When our drone is packed, each folded arm has to be held against the side of the body. I need the holder, 2,000 a year.

The arm is a smooth tube, 50 mm in diameter, that swings in level toward a flat vertical wall and stops with its axis 49.7 mm from it, measured at the middle of the holder. The tube is not quite parallel to the wall: it slants 3° away from it, toward the left on some arms and toward the right on others. Taking that axis as zero, the wall offers three M4 threads: one at 56 mm height in the middle, and two at 86 mm, 21 mm to either side. There is no wall to screw to lower down. The same piece also gets used upside down.

One hand should push the arm in and pull it out, so aim for a hold of 50 to 80 N, wet or dry. It must not scratch the tube, and it sees sun, mud and spray. Tools have to open and shut in a straight line.

A snap-in jaw needs no moving piece and works with one hand. It opens away from the wall, where the arm comes from. The mouth is 43 mm for a 50 mm tube, so each lip gives 3.5 mm, and flared lips lead the tube in.

Hard TPU, 64 Shore D, bends that far again and again without cracking and is softer than the tube. The jaw is 7 mm thick and 36 mm wide. I expect that to hold 50 N wet and 80 N dry, which a pull test must confirm. The tube's 3° slant shifts it 0.9 mm at each end of the straight jaw. The draft frees 0.2 mm of that and the TPU has to give the other 0.7 mm, so the test needs the tube at that slant.

The threads lie well above the tube, so a back plate rises from the jaw and widens from 36 to 60 mm to take the two upper screws. A window between jaw and back plate avoids a thick lump there that would sink in moulding. It cuts into the back of the jaw and leaves 5 mm there. The lower lip bends from the back, so this spot gives with it and takes something off the hold, which the pull test must show. The profile is the same all along the tube, so the tool is two like halves with 0.7° of draft. The screw holes run across the pull and are pierced afterwards.

CAD program (CadQuery, mm):

```python
"""Arm clip."""

import math
import cadquery as cq

HALF_WIDTH = 185
ARM_ROOT, ARM_HEADING, JOINT_OUT = (3, -175), 52, 62  # where the near front arm starts in its end frame; the joint face lies further out
FOLD = 125
HINGE = (
    cq.Location((*ARM_ROOT, 0))
    * cq.Location((0, 0, 0), (0, 0, 1), 180 + ARM_HEADING)
    * cq.Location((JOINT_OUT, 0, 0))
)  # x along the arm, y toward the side it folds to
CLEAR = {3: 3.4, 4: 4.5, 5: 5.5, 6: 6.6, 8: 8.4}
PIN_AT = (-34, 16)
TUBE_D = 50
CLIP_AT, CLIP_W, CLIP_WALL, CLIP_MOUTH = 225, 36, 7, 43  # the first is its distance from the fold pin
CLIP_FOOT, CLIP_SCREWS = (60, 45, 78, 94), [(0, 56), (-21, 86), (21, 86)]  # above the tube: the foot's width, where it starts to widen, is widest and ends; its screws
DRAFT = 0.7

FOLDED = (
    cq.Location((*PIN_AT, 0))
    * cq.Location((0, 0, 0), (0, 0, 1), FOLD)
    * cq.Location((-PIN_AT[0], -PIN_AT[1], 0))
)
CLIP_SPOT = (HINGE * FOLDED * cq.Location((CLIP_AT + PIN_AT[0], 0, 0))).toTuple()[0]
CLIP_REACH = -CLIP_SPOT[1] - HALF_WIDTH


def drafted(wire, length, grow):
    """Lofts a side profile from the middle plane out along x, offset by grow at its end."""
    side = cq.Plane.named("YZ").location
    end = wire.offset2D(grow, "intersection")[0]
    loft = cq.Solid.makeLoft([wire.moved(side), end.moved(cq.Location((length, 0, 0)) * side)])
    return cq.Workplane(obj=loft)


def clip_moulding():
    r, back = TUBE_D / 2, CLIP_REACH - CLIP_WALL
    foot, waist, shoulder, top = CLIP_FOOT
    mouth = CLIP_MOUTH / 2
    side = (
        cq.Sketch()
        .circle(r + CLIP_WALL)
        .polygon([(0, -3), (CLIP_REACH, -3), (CLIP_REACH, top), (back, top), (back, waist), (10, 25), (0, 0), (0, -3)])
        .circle(r, mode="s")
        .polygon(
            [(0, mouth), (-14, mouth), (-20, mouth + 4), (-40, mouth + 4),
             (-40, -mouth - 4), (-20, -mouth - 4), (-14, -mouth), (0, -mouth), (0, mouth)],
            mode="s",
        )
        .clean()
    )
    outline = side.faces().val().outerWire()
    window = cq.Wire.makePolygon(
        [cq.Vector(y, z, 0) for y, z in [(r + CLIP_WALL, 3), (back, 3), (back, 37), (22, 23)]], close=True
    )

    # the walls get thinner away from the middle plane, so the window widens
    draft = foot / 2 * math.tan(math.radians(DRAFT))
    half = drafted(outline, foot / 2, -draft).cut(drafted(window, foot / 2, draft))
    clip = half.union(half.mirror("YZ"))

    edge = [(CLIP_W / 2, -TUBE_D), (CLIP_W / 2, waist), (foot / 2, shoulder), (foot / 2, top)]
    front = (
        cq.Workplane("XZ")
        .polyline(edge + [(-x, z) for x, z in edge[::-1]])
        .close()
        .extrude(2 * CLIP_REACH, both=True)
    )
    return clip.intersect(front)


def make_arm_clip():
    holes = (
        cq.Workplane("XZ", origin=(0, CLIP_REACH + 1, 0))
        .pushPoints(CLIP_SCREWS)
        .circle(CLEAR[4] / 2)
        .extrude(CLIP_WALL + 2)
    )
    return clip_moulding().cut(holes)


result = make_arm_clip()
```
